The thin steel cup of a strain wave gear is screwed by its boss to the joint's output. We need the piece that goes under those screws and also holds a shaft seal, so grease cannot reach the hollow rotor shaft.

Distances run from the boss's inner face into the cup. The boss is 34 mm across. Eight M5 screws of class 12.9 stand on a 25 mm circle, with heads 8.5 mm wide and 5 mm high, at about 9 kN each. A ground 16 mm tube passes through the middle and turns with the boss. The seal is 35 mm outside and 5 mm wide; it runs on a 19 mm shaft nose that reaches from 13.8 to 8.8 mm. The wave generator's face lies at 17.3 mm. The cup is 48 mm inside.

The joint peaks at 107 N m, carried by friction. Quantity: 240 a year.

Pressure under the screw heads picks the material. Each head bears on about 33 mm² round a 5.5 mm hole, so 9 kN presses with 270 MPa. That is about where 6061 yields, so the ring is turned from C45.

At a friction of 0.15 the eight screws hold 8 x 9,000 x 0.15 x 0.0125 = 135 N m, above the 107 asked for.

The web is 2 mm thick. The heads then end 7 mm from the boss, 1.8 mm short of the shaft's nose. Its 16 mm bore centres the ring on the tube before the screws are tightened, which keeps the seal true to the shaft.

A skirt of 39 mm outside reaches past the heads to 13.3 mm. It has a 35 mm seat, 5 mm deep with a shoulder, and a 2 mm wall. That leaves 4 mm to the wave generator and over 4 mm to the cup's wall.

The part in FreeCAD (millimetres):

```python
"""Cup clamp ring 20. The boss's inner face lies at z = 32.8, and the way into the cup runs toward -z."""

import math
import FreeCAD as App
import Part
from FreeCAD import Vector

CLEAR = {2.5: 2.9, 3: 3.4, 4: 4.5, 5: 5.5, 6: 6.6, 8: 9, 10: 11}
LEAD_IN = 0.4  # chamfer on pilots and seats
SPLINE_SEAT = 8  # the rigid ring lies on the retainer here
BOSS_T = 4
CLAMP_T, CLAMP_WALL, CUP_SEAL_W, CUP_SEAL_AT = 2, 2, 5, 4  # the ring under the cup's screws; its seal lies so far over the wave generator

tube = 16
spline_w = 7.5
cup = 21.3
boss_pcd = 25
boss_n = 8
boss_m = 5
cup_seal = 35  # its outside

spline_top = SPLINE_SEAT + spline_w
boss_z = spline_top + cup
cup_seal_z = spline_top + CUP_SEAL_AT


def polar(r, angle, z=0):
    return Vector(r * math.cos(math.radians(angle)), r * math.sin(math.radians(angle)), z)


def spread(n, first=0):
    return [first + 360 * k / n for k in range(n)]


def broken(corners):
    """An outline (r, z) in which a corner (r, z, c) is chamfered by c."""
    out = []
    for k, (r, z, *c) in enumerate(corners):
        for other in (corners[k - 1], corners[(k + 1) % len(corners)]) if c else ():
            run = math.hypot(other[0] - r, other[1] - z)
            out.append((r + (other[0] - r) * c[0] / run, z + (other[1] - z) * c[0] / run))
        out += [] if c else [(r, z)]
    return out


def half_section(corners):
    """The face that is revolved about z."""
    points = [Vector(r, 0, z) for r, z in broken(corners)]
    return Part.Face(Part.makePolygon(points + points[:1]))


def clamp_ring_outline():
    """The washer under the cup's screws. Its skirt reaches past their heads, and holds the seal that shuts the rotor shaft's bore off from the grease."""
    c, top, seat = LEAD_IN, boss_z - BOSS_T, cup_seal / 2
    heads, shoulder = (boss_pcd + HEADS[boss_m][0] + 0.5) / 2, cup_seal_z + CUP_SEAL_W
    return [(seat, cup_seal_z, c), (seat + CLAMP_WALL, cup_seal_z, c), (seat + CLAMP_WALL, top, 1), (tube / 2, top, 0.3), (tube / 2, top - CLAMP_T), (heads, top - CLAMP_T), (heads, shoulder), (seat, shoulder)]


def clamp_ring_holes():
    return [Part.makeCylinder(CLEAR[boss_m] / 2, CLAMP_T, polar(boss_pcd / 2, a, boss_z - BOSS_T - CLAMP_T)) for a in spread(boss_n)]


HEADS = {2.5: (4.5, 2), 3: (5.5, 2.5), 4: (7, 3), 5: (8.5, 4), 6: (10, 5), 8: (13, 6)}  # ISO 4762: head, key

clamp = half_section(clamp_ring_outline()).revolve(Vector(0, 0, 0), Vector(0, 0, 1), 360)
clamp = clamp.cut(clamp_ring_holes())

result = clamp
Part.show(result)
```
